**Rear pivot of a robot's pole leg.** A drive swings the leg's hip sleeve from the front; this part carries the sleeve's back in a bearing. The datum is the flat pad on the sleeve's back.

- Pad: a 52 mm bore on the swing axis, with four M4 threads on a 42 mm square round it.
- Bearing: 6804, 20 × 32 × 7 mm, inner ring 23.8 mm across, from 5.5 to 12.5 mm behind the pad.
- A fixed plate round the bearing begins 4.5 mm behind the pad, and nothing may rub on it.
- Motion: -37 to 52° between stops.
- Load: the hip drive's 107 N m peak, taken over the 146 mm between front and rear bearings, gives 0.7 kN across the pivot.
- Snow and meltwater, -20 to 40 °C. Four a year.

Only 4.5 mm lies between sleeve and plate, so this is a thin flange with a short journal. I turn both from one piece of 7075-T6, so the journal is square and true to the spigot.

- The spigot, 2.5 mm deep, fits the 52 mm bore with 0.05 mm of play and sets the pivot on the swing axis.
- The flange is 3.5 mm thick and leaves 1 mm to the plate. Countersunk M4 heads sink fully into it.
- Its 70 mm diameter just takes those heads, whose edges reach 34.2 mm from the axis.
- A 23 mm shoulder stops the bearing and touches only its inner ring.
- The journal is 20.01 mm, a light press, and ends flush with the bearing.

With 0.7 kN acting 3.5 mm from the shoulder, bending in the journal is under 5 MPa. The bearing sets its size, not strength.

The model, in build123d:

```python
"""Trunnion."""

from build123d import *

CLEAR = {2: 2.4, 3: 3.4, 4: 4.5, 5: 5.5, 6: 6.6, 8: 9.0, 10: 11.0}
SUNK = 2.24  # ISO 10642: head over thread
BOND = 0.05  # play of a bonded seat, a bush or a dowel's mating hole
K5 = 0.01
EDGE = 0.5  # lead-in on turned corners
MOUNT_T = 8
WINDOW_D = 52
TRUNNION_D = 70
TRUNNION_T = 3.5
TRUNNION_GRID = 42
SUPPORT_BEARING = (20, 32, 7, 23.8)


def grid_of(length, width, x=0, y=0):
    return [(x + i * length / 2, y + j * width / 2) for i in (-1, 1) for j in (-1, 1)]


def broken(points, edge=EDGE):
    """A turned profile (r, z) with a lead-in on each square outside corner."""
    sides = list(zip(points[-1:] + points[:-1], points, points[1:] + points[:1]))
    sense = sum(a[0] * b[1] - a[1] * b[0] for a, b, _ in sides)
    out = []
    for a, b, c in sides:
        u, v = Vector(b) - Vector(a), Vector(c) - Vector(b)
        if b[0] and abs(u.dot(v)) < 1e-6 and u.cross(v).Z * sense > 0:
            size = min(edge, round(0.3 * min(u.length, v.length), 1))
            out += [tuple(Vector(b) - u.normalized() * size)[:2], tuple(Vector(b) + v.normalized() * size)[:2]] if size else [b]
        else:
            out.append(b)
    return out


def section(points):
    """Half the section of a round piece, from its points (r, z)."""
    with BuildSketch(Plane.XZ) as half:
        with BuildLine():
            Polyline(*points, close=True)
        make_face()
    return half.sketch


def top(z, points):
    return [Pos(x, y, z) for x, y in points]


def sink(places, profile):
    with BuildPart(mode=Mode.PRIVATE) as cutter:
        revolve(section(profile), Axis.Z)
    with Locations(*places):
        add(cutter.part, mode=Mode.SUBTRACT)


def countersunk(places, m, depth):
    r = SUNK * m / 2
    sink(places, [(0, 0), (r, 0), (CLEAR[m] / 2, CLEAR[m] / 2 - r), (CLEAR[m] / 2, -depth), (0, -depth)])


TRUNNION_END = TRUNNION_T + 1 + MOUNT_T
SUPPORT_JOURNAL_R = (SUPPORT_BEARING[0] + K5) / 2
SUPPORT_SHOULDER_R = SUPPORT_BEARING[3] / 2 - 0.4
TRUNNION = broken([(0, -2.5), ((WINDOW_D - BOND) / 2, -2.5), ((WINDOW_D - BOND) / 2, 0), (TRUNNION_D / 2, 0), (TRUNNION_D / 2, TRUNNION_T), (SUPPORT_SHOULDER_R, TRUNNION_T),
                   (SUPPORT_SHOULDER_R, TRUNNION_END - SUPPORT_BEARING[2]), (SUPPORT_JOURNAL_R, TRUNNION_END - SUPPORT_BEARING[2]), (SUPPORT_JOURNAL_R, TRUNNION_END), (0, TRUNNION_END)], 0.4)

with BuildPart() as trunnion:
    revolve(section(TRUNNION), Axis.Z)
    countersunk(top(TRUNNION_T, grid_of(TRUNNION_GRID, TRUNNION_GRID)), 4, TRUNNION_T)

result = trunnion.part
```
